Lower deck of a six-armed drone's hub; 40 a year, outdoors. Datum: hub centre, mm. Arms at 0°, 60° to 300°; legs at 90°, 210°, 330°.

On top, per arm (radius, offset): bracket with M3 threads at (134.5, ±12.5) and a 3 mm dowel at (134.5, −6.5), its foot ending at radius 160; two 40 × 22 controllers from radius 58, centred at ±11.5, tied down at radius 81.

Per leg: socket with M3 at (131.1, ±7.5), dowel at (131.1, 0); M3 spacers at (155, ±41). The 20 mm leg crosses at radius 156.6, leaning 23°, and must stay clear.

Further M3 spacers: radius 60 at 30°, 150°, 210°, 330°; radius 132 at 30°, 150°, 270°. Power board: six M3 at radius 48, from 30°. Underneath: M3 spacers at (±68, ±84).

An arm pulls outward with 380 N, a landing leg with 1.4 kN.

The leg's pull sets the material. If one 3 mm dowel took all 1.4 kN on a 2 mm plate, the bearing stress would be 1,400 / 6 = 233 MPa. 7075-T6 bears that with a good margin, so 2 mm is enough.

At 40 a year I rout and drill it from sheet, with inside corners of 5 mm radius or more for the cutter, except in the small tie slots. The outline is a ring of lobes that follows the fittings. In each leg's bay the edge stops at radius 142, which leaves 3.7 mm to the leg. In the middle of each arm lobe it stops at 160, where the bracket's foot ends.

Screw holes are 3.4 mm. Dowel holes are 3.1 mm, so they locate and the screws do not. Slots beside each pair of controllers take one tie round both.

Material that carries little is cut away: a 70 mm hole under the power board, a window under each pair of controllers, and a triangle in each bay. The first two also let air to the electronics.

The part in CadQuery (millimetres):

```python
"""Bottom plate."""

import math
import cadquery as cq


def sin(a):
    return math.sin(math.radians(a))


def cos(a):
    return math.cos(math.radians(a))


def tan(a):
    return math.tan(math.radians(a))


def turned(point, a):
    """A point of the plan, turned by a about the origin."""
    x, y = point
    return x * cos(a) - y * sin(a), x * sin(a) + y * cos(a)


def ring_of(radius, count, first=0):
    return [turned((radius, 0), first + 360 * k / count) for k in range(count)]


def four(x, y):
    return [(x, y), (-x, y), (-x, -y), (x, -y)]


ARM_AZIMUTHS = (0, 60, 120, 180, 240, 300)
LEG_AZIMUTHS = (90, 210, 330)
FREE_BAYS = (30, 150, 270)
DECK_Z = 498
PLATE_T = 2
M3_CLEAR = 3.4
DOWEL_D = 3
DOWEL_PLAY = 0.1
BRACKET_R = 120
BRACKET_FOOT_SCREWS = [(14.5, -12.5), (14.5, 12.5)]
BRACKET_FOOT_DOWEL = (14.5, -6.5)
LEG_SPLAY = 23
FOOT_R = 368
SOCKET_R = FOOT_R - DECK_Z * tan(LEG_SPLAY)
SOCKET_FOOT_SCREWS = [(-25.5, -7.5), (-25.5, 7.5)]
SOCKET_FOOT_DOWEL = (SOCKET_FOOT_SCREWS[0][0], 0)
DECK_LEG_SIDE = [(160, 15), (175, 22), (170, 42), (161, 50), (143, 50), (133, 53.7)]
DECK_FREE_SIDE = [(160, 15), (179, 20), (176, 34), (140.5, 40.7)]
OUTLINE_R, WINDOW_R = 6, 5
BAY_WINDOW, DECK_HOLE_D, DECK_WINDOW = [(60, 0), (120, -27), (120, 27)], 70, (76, 30, 26)
TRAY_BAYS = (30, 150, 210, 330)
TIE_SLOT = (6.5, 3.2)
TIE_R = 81
INNER_SPACERS = [turned((60, 0), a) for a in TRAY_BAYS]  # keep the top plate from buckling under the arms' lift
HUB_SPACERS = (
    INNER_SPACERS
    + [turned((132, 0), a) for a in FREE_BAYS]
    + [turned((155, y), a) for a in LEG_AZIMUTHS for y in (-41, 41)]
)
TIER_SPACERS = four(68, 84)
BOARD_SCREWS = ring_of(48, 6, 30)
ESC_SIZE = (40, 22, 8)
ESC_SIDE = 11.5


def rounded(points, radius):
    return cq.Sketch().polygon([*points, points[0]]).vertices().fillet(radius).reset()


def hub_outline(leg_side, free_side):
    third = [(x, -y) for x, y in reversed(leg_side)] + free_side
    third += [turned((x, -y), 60) for x, y in reversed(free_side)] + [turned(p, 60) for p in leg_side]
    return rounded([turned(p, a) for a in (0, 120, 240) for p in third], OUTLINE_R)


def on_arms(points):
    return [turned((BRACKET_R + x, y), a) for a in ARM_AZIMUTHS for x, y in points]


def on_legs(points):
    return [turned((SOCKET_R + x, y), a) for a in LEG_AZIMUTHS for x, y in points]


DECK_SCREWS = on_arms(BRACKET_FOOT_SCREWS) + on_legs(SOCKET_FOOT_SCREWS) + HUB_SPACERS
DECK_DOWELS = on_arms([BRACKET_FOOT_DOWEL]) + on_legs([SOCKET_FOOT_DOWEL])

plate = (
    cq.Workplane("XY")
    .placeSketch(hub_outline(DECK_LEG_SIDE, DECK_FREE_SIDE))
    .extrude(PLATE_T)
    .pushPoints([(0, 0)])
    .circle(DECK_HOLE_D / 2)
    .cutBlind(PLATE_T)
    .polarArray(DECK_WINDOW[0], 0, 360, 6)
    .slot2D(*DECK_WINDOW[1:])
    .cutBlind(PLATE_T)
)

window = cq.Workplane("XY").placeSketch(rounded(BAY_WINDOW, WINDOW_R)).extrude(PLATE_T)
beside = ESC_SIDE + ESC_SIZE[1] / 2 + TIE_SLOT[1] / 2
for a in ARM_AZIMUTHS:
    plate = (
        plate.cut(window.rotate((0, 0, 0), (0, 0, 1), a + 30))
        .pushPoints([turned((TIE_R, y), a) for y in (beside, -beside)])
        .slot2D(*TIE_SLOT, a)
        .cutBlind(PLATE_T)
    )

plate = (
    plate.pushPoints(DECK_SCREWS + TIER_SPACERS + BOARD_SCREWS)
    .circle(M3_CLEAR / 2)
    .cutBlind(PLATE_T)
    .pushPoints(DECK_DOWELS)
    .circle((DOWEL_D + DOWEL_PLAY) / 2)
    .cutBlind(PLATE_T)
)

result = plate
```
